- The fixed half of a drone arm's folding joint. The outer arm swings 90° down from it.
- Datum: x outward from the pivot, z up from the arm's axis.
- Inner tube: 30 mm outside, ends at x = −45.5, upright 3 mm pin hole at x = −60.5.
- Moving tongue: 21.8 wide, flat top at z = 13.95. Its underside lies 8.5 below the pivot, and its shoulder starts at x = 26.5.
- Pivot: 6 mm pin at z = −10.5, in two flanged bushes 8 mm outside and 6 long, with flanges 12 × 1.
- Lock: index plunger M8 × 0.75 with a 4 mm pin and 5 mm travel, entering the tongue from above at x = 6.
- Load: 80 N upward at x = 282. The lock may carry only the arm's weight.
- Leads pass along the axis in a 9 mm sleeve, after a plug of 10.2 × 5.2 mm.
- 160 a year; salt air.

Thrust has to go somewhere other than the lock, so the fork has a roof at z = 14 that stops the tongue. The 22.6 N m moment becomes 900 N at the roof's edge, 25 mm out, and about 820 N on the pivot.

It is turned from 6061 bar, which keeps socket and cable way on one axis. Flats and slot are milled, and both bush seats are reamed in line from a zero on the roof. The slot is 24 wide: two flanges and the tongue leave 0.2 mm. Its corners are relieved so that the flanges lie flat, and its end at x = −8.5 stops the folded arm. A 7 mm thread in the roof holds the plunger.

The weak spot is under the bushes. Their seats break out of the round collar in the last 1 mm of each 5.5 mm cheek. The metal left sees about 20 MPa in shear.

The part in FreeCAD (millimetres):

```python
"""Fold fork. The tongue lies between the cheeks; thrust presses it against the roof, and folded it stops at the slot's end."""

import math

import FreeCAD as App
import Part
from FreeCAD import Vector

LEAD_IN = 0.5
SOCKET_D, SOCKET_BORE = 34, 30.1
INNER_TUBE_R, INNER_TUBE_L, INNER_PIN_X = 170.5, 102, 15
CROSS_PIN_D = 3
FOLD_R = 318
PIVOT_Z = -10.5
COLLAR_D, COLLAR_W, COLLAR_X0, COLLAR_X1, COLLAR_TAPER = 44, 35, -22, 25, 5
FORK_X0, FORK_SEAT_X, FORK_WALL_X = -75, -45, -12.5
SLOT_W, SLOT_X, SLOT_R, ROOF_Z = 24, -8.5, 4.5, 14
FORK_BORE = 29.4
FORK_WAY = 22
FORK_PIN_X = INNER_TUBE_R + INNER_TUBE_L - INNER_PIN_X - FOLD_R
LOCK_X = 6
LOCK_Z = 21
LOCK_SEAT_D = 14
LOCK_THREAD = 8
BUSH_D = 8
BUSH_FLANGE_D = 12
FAR = 1000


def chamfered(points):
    """Corners (radius, length) of a turned outline; a third figure chamfers that corner."""
    out = []
    for k, (r, s, *size) in enumerate(points):
        if not size:
            out.append((r, s))
            continue
        for other in (points[k - 1], points[(k + 1) % len(points)]):
            way = Vector(other[0] - r, other[1] - s, 0).normalize() * size[0]
            out.append((r + way.x, s + way.y))
    return out


def turn(points):
    """Revolves a half section (radius, length) about x."""
    corners = [Vector(s, r, 0) for r, s in chamfered(points)]
    face = Part.Face(Part.makePolygon(corners + corners[:1]))
    return face.revolve(Vector(0, 0, 0), Vector(1, 0, 0), 360)


FORK_SECTION = [(SOCKET_BORE / 2, FORK_X0, LEAD_IN), (SOCKET_D / 2, FORK_X0, LEAD_IN), (SOCKET_D / 2, COLLAR_X0), (COLLAR_D / 2, COLLAR_X0 + COLLAR_TAPER),
                (COLLAR_D / 2, COLLAR_X1, 1.5), (FORK_WAY / 2, COLLAR_X1), (FORK_WAY / 2, FORK_WALL_X, LEAD_IN), (FORK_BORE / 2, FORK_WALL_X), (FORK_BORE / 2, FORK_SEAT_X),
                (SOCKET_BORE / 2, FORK_SEAT_X)]


def fork_slot():
    """Its corners are relieved, so that the bushes' flanges lie flat."""
    x0, x1 = -BUSH_FLANGE_D / 2, SLOT_X + COLLAR_D
    y0, y1 = SLOT_W / 2 - SLOT_R, SLOT_W / 2
    # where the relief runs out into the slot's end
    y_end = y0 - math.sqrt(SLOT_R**2 - (SLOT_X - x0)**2)

    a, b = Vector(x0, -y1, ROOF_Z), Vector(x1, -y1, ROOF_Z)
    c, d = Vector(x1, y1, ROOF_Z), Vector(x0, y1, ROOF_Z)
    e, f = Vector(SLOT_X, y_end, ROOF_Z), Vector(SLOT_X, -y_end, ROOF_Z)
    edges = [
        Part.LineSegment(a, b).toShape(),
        Part.LineSegment(b, c).toShape(),
        Part.LineSegment(c, d).toShape(),
        Part.Arc(d, Vector(x0 - SLOT_R, y0, ROOF_Z), e).toShape(),
        Part.LineSegment(e, f).toShape(),
        Part.Arc(f, Vector(x0 - SLOT_R, -y0, ROOF_Z), a).toShape(),
    ]
    return Part.Face(Part.Wire(edges))


fork = turn(FORK_SECTION)
fork = fork.common(Part.makeBox(FAR, COLLAR_W, FAR, Vector(-FAR / 2, -COLLAR_W / 2, -FAR / 2)))
fork = fork.cut(fork_slot().extrude(Vector(0, 0, -COLLAR_D)))
fork = fork.cut(Part.makeCylinder(BUSH_D / 2, FAR, Vector(0, -FAR / 2, PIVOT_Z), Vector(0, 1, 0)))
fork = fork.cut(Part.makeCylinder(LOCK_SEAT_D / 2, COLLAR_D / 2 - LOCK_Z, Vector(LOCK_X, 0, LOCK_Z)))
fork = fork.cut(Part.makeCylinder(LOCK_THREAD / 2, LOCK_Z, Vector(LOCK_X, 0, 0)))
fork = fork.cut(Part.makeCylinder(CROSS_PIN_D / 2, FAR, Vector(FORK_PIN_X, 0, -FAR / 2)))

result = fork.removeSplitter()
Part.show(result)
```
